The left hand of a humanoid serving robot should look as if it holds the tray. The tray's weight goes into a metal socket, not into the hand. 30 a year.

Datum: the elbow's centre, with the tray level.

- Forearm bar: slopes 27 degrees down and ends 326 mm from the elbow. It is 8 mm thick and 22 wide, its outer face 26 mm inboard, with 4.5 mm holes 250 and 268 mm along.
- Forearm sleeve: ends 235 mm along, 66 mm wide and 64 high, centred 8 mm inboard.
- Tray: 424 mm across, centred 352 mm ahead and 229 inboard, from 124 to 95 mm below. Keep 3 mm clear.
- Socket: from 34 to 56 mm inboard, 248 to 332 ahead, 125 to 151 below. A 16 mm bar goes on ahead from it, 45 mm inboard and 135 below. The socket's two M5 screws go through the forearm bar 288 and 314 mm along, and end flush with its outer face.
- The hand slides on along the bar.
- Guests will touch it.

The fingers don't have to move, so the hand can be one rigid piece. Curled fingers round a tray have undercuts on every side; printing in PA12 makes them in one go, and 30 a year don't ask for a mould.

The palm starts 1 mm beyond the sleeve and grows from a cross-section that fits within it. A slot 23 mm high, open on the inner side, lets the hand slide over the bar. Two thread-forming screws go through the bar's holes into 2.8 mm pilots in the palm. A 24 mm bore from the wrist takes out material where the palm is thickest.

A thumb and four fingers are built from round-ended rods, 9.5 to 12.5 mm in radius, and slightly thinner at each joint. The thumb lies along the tray's side; the fingers curl in beside and below socket and bar without touching them. Last, a cylinder of 215 mm radius about the tray's centre is cut away. It only shaves the thumb's tip, which so stays 3 mm off the rim. The palm is about 10 mm off, and neither bears the tray.

CAD program (build123d, mm):

```python
"""Left hand."""

from functools import cache
from itertools import accumulate
from math import copysign, cos, pi, sin
from build123d import *

ARM_X, SHOULDER_Z, UPPER_ARM = 229, 1090, 210  # an arm's pieces have x outward from ARM_X
ELBOW_Z = SHOULDER_Z - UPPER_ARM
FOREARM_DROP, FOREARM = 27, 235  # angle below level, elbow to wrist
PALM_ROWS = [(1, -35, 19, -27, 27), (14, -36, 21, -28, 29), (34, -33, 23, -28, 29), (60, -24, 28, -29, 34), (85, -6, 30, -27, 40), (104, 6, 29, -22, 42), (113, 12, 24, -12, 34)]
DIGITS = [(12.5, [(-1, 240, 104), (-1, 280, 101), (-3, 318, 110), (-3, 340, 114)]),
          (11, [(14, 288, 113), (16, 346, 125), (1, 370, 143), (-17, 376, 150)]),
          (11, [(16, 286, 130), (13, 340, 149), (-8, 358, 163), (-29, 360, 164)]),
          (10.5, [(11, 278, 145), (3, 324, 167), (-22, 338, 175), (-49, 338, 172)]),
          (9.5, [(4, 262, 153), (-9, 298, 173), (-29, 308, 171), (-47, 310, 165)])]
TRAY_R, TRAY_Y, TRAY_Z, TRAY_HEIGHT = 212, -352, 756, 29
CLEAR = {3: 3.4, 4: 4.5, 5: 5.5, 6: 6.6, 8: 9, 10: 10.5}  # clearance holes by thread
BAR = 8
UPPER_BAR_X = -21
ELBOW_OUTPUT = (34, 13)
FOREARM_BAR_X = UPPER_BAR_X + BAR - ELBOW_OUTPUT[1] - BAR
FOREARM_BAR_WIDTHS = (30, 22)
FOREARM_BAR_LENGTH = 326
HAND_SCREWS = (250, 268)
SOCKET_SCREWS = (288, 314)
TRAY_ROOM = 3
PILOT_HOLE = {2.9: 2.3, 3.5: 2.8}  # for thread-forming screws in nylon
UP = (Align.CENTER, Align.CENTER, Align.MIN)


def smooth(points, knots, count, closed=False):
    """Points at even steps along the spline through the given ones."""
    curve = Edge.make_spline(points, periodic=closed, parameters=knots).geom_adaptor()
    return [Vector(curve.Value(knots[-1] * k / count)) for k in range(count + (not closed))]


def oval(u0, u1, v0, v1, fullness=2, count=24, start=0.25):
    """An outline between these limits: fullness 2 is an ellipse, 3 is nearly a rounded square."""
    turns = [2 * pi * (k + start) / count for k in range(count)]
    reach = [(abs(sin(t)) ** fullness + abs(cos(t)) ** fullness) ** (-1 / fullness) for t in turns]
    return [((u0 + u1 + (u1 - u0) * r * sin(t)) / 2, (v0 + v1 + (v1 - v0) * r * cos(t)) / 2) for t, r in zip(turns, reach)]


def inset(net, wall, closed, shut):
    """The net of points one wall further in. A shut end keeps a wall; an open end runs out past the skin."""
    rows, count = len(net), len(net[0])
    along = lambda i, k: (net[min(i + 1, rows - 1)][k] - net[max(i - 1, 0)][k]).normalized()
    across = lambda i, k: net[i][(k + 1) % count] - net[i][k - 1] if closed else net[i][min(k + 1, count - 1)] - net[i][max(k - 1, 0)]
    middle = net[rows // 2]
    sense = copysign(1, along(rows // 2, count // 2).cross(across(rows // 2, count // 2)).dot(sum(middle, Vector()) / count - middle[count // 2]))
    inner = [[p + along(i, k).cross(across(i, k)).normalized() * (sense * wall) for k, p in enumerate(row)] for i, row in enumerate(net)]
    for i, neighbour, is_shut in ((0, 1, shut[0]), (rows - 1, rows - 2, shut[1])):
        a, b, c = net[i][0], net[i][count // 3], net[i][2 * count // 3]
        way = (b - a).cross(c - a).normalized()
        way *= copysign(1, way.dot(net[neighbour][0] - a))
        level = wall if is_shut else -wall
        inner[i] = [p + along(i, k) * ((level - way.dot(p - a)) / way.dot(along(i, k))) for k, p in enumerate(inner[i])]
    return inner


def sculpt(rows, wall=0, shut=(False, False), closed=True, steps=20):
    """A smooth solid lofted through rows of points; with a wall, the room inside it."""
    knots = [0, *accumulate(sum((q - p).length for p, q in zip(a, b)) / len(a) for a, b in zip(rows, rows[1:]))]
    net = [list(row) for row in zip(*(smooth(list(column), knots, steps) for column in zip(*rows)))]
    wires = []
    for row in inset(net, wall, closed, shut) if wall else net:
        outline = Edge.make_spline(row, periodic=closed, parameters=list(range(len(row) + closed)))
        wires.append(Wire([outline] if closed else [outline, Edge.make_line(row[-1], row[0])]))
    return Solid.make_loft(wires)


def capsule(start, end, radius):
    """A round-ended rod between two points."""
    length = (end - start).length
    with BuildPart() as segment:
        with BuildSketch(Plane(start, x_dir=end - start, z_dir=(end - start).cross(Vector(0.2, 0.1, 1)))):
            with Locations((length / 2, 0)):
                SlotCenterToCenter(length, 2 * radius)
            split(bisect_by=Plane.XZ)
        revolve(axis=Axis(start, end - start))
    return segment.part


def facing(at, way):
    """The place of something whose z axis points that way."""
    return Plane(at, z_dir=way).location


def rods(diameter, length, places, way, mode=Mode.ADD):
    """Round bosses or bores that start at these places and run that way."""
    with Locations(*[facing(at, way) for at in places]):
        Cylinder(diameter / 2, length, align=UP, mode=mode)


OUT = (1, 0, 0)


@cache
def make_left_hand():
    """About the elbow's centre, with the tray level. The fingers are rigid."""
    along = Rot(FOREARM_DROP, 0, 0)
    with BuildPart() as palm:
        add(sculpt([[Vector(x, -FOREARM - s, z) for x, z in oval(x0, x1, z0, z1, 2.2)] for s, x0, x1, z0, z1 in PALM_ROWS], steps=12))
        with Locations((FOREARM_BAR_X + BAR, -FOREARM_BAR_LENGTH - 2, 0)):  # slot for the bar
            Box(30, FOREARM_BAR_LENGTH, FOREARM_BAR_WIDTHS[1] + 1, align=(Align.MAX, Align.MIN, Align.CENTER), mode=Mode.SUBTRACT)
        rods(24, 45, [(4, 5 - FOREARM, 0)], (0, -1, 0), Mode.SUBTRACT)  # saves powder
        rods(PILOT_HOLE[3.5], 14, [(FOREARM_BAR_X + BAR, -s, 0) for s in HAND_SCREWS], OUT, Mode.SUBTRACT)
        rods(CLEAR[6], 1.5, [(FOREARM_BAR_X + BAR, -SOCKET_SCREWS[0], 0)], OUT, Mode.SUBTRACT)  # room for a screw's tip
    with BuildPart() as hand:
        add(along * palm.part)
        for radius, joints in DIGITS:
            joints = [Vector(x, -ahead, -below) for x, ahead, below in joints]
            for k, (start, end) in enumerate(zip(joints, joints[1:])):
                inward = (end - start).normalized() * 2.5
                add(capsule(start + inward, end - inward * (k < 2), radius - 0.4 * k))
        rods(2 * (TRAY_R + TRAY_ROOM), TRAY_HEIGHT + 12, [(-ARM_X, TRAY_Y, TRAY_Z - 6 - ELBOW_Z)], (0, 0, 1), Mode.SUBTRACT)  # keeps the thumb's tip 3 mm off the tray
    return hand.part


result = make_left_hand()
```
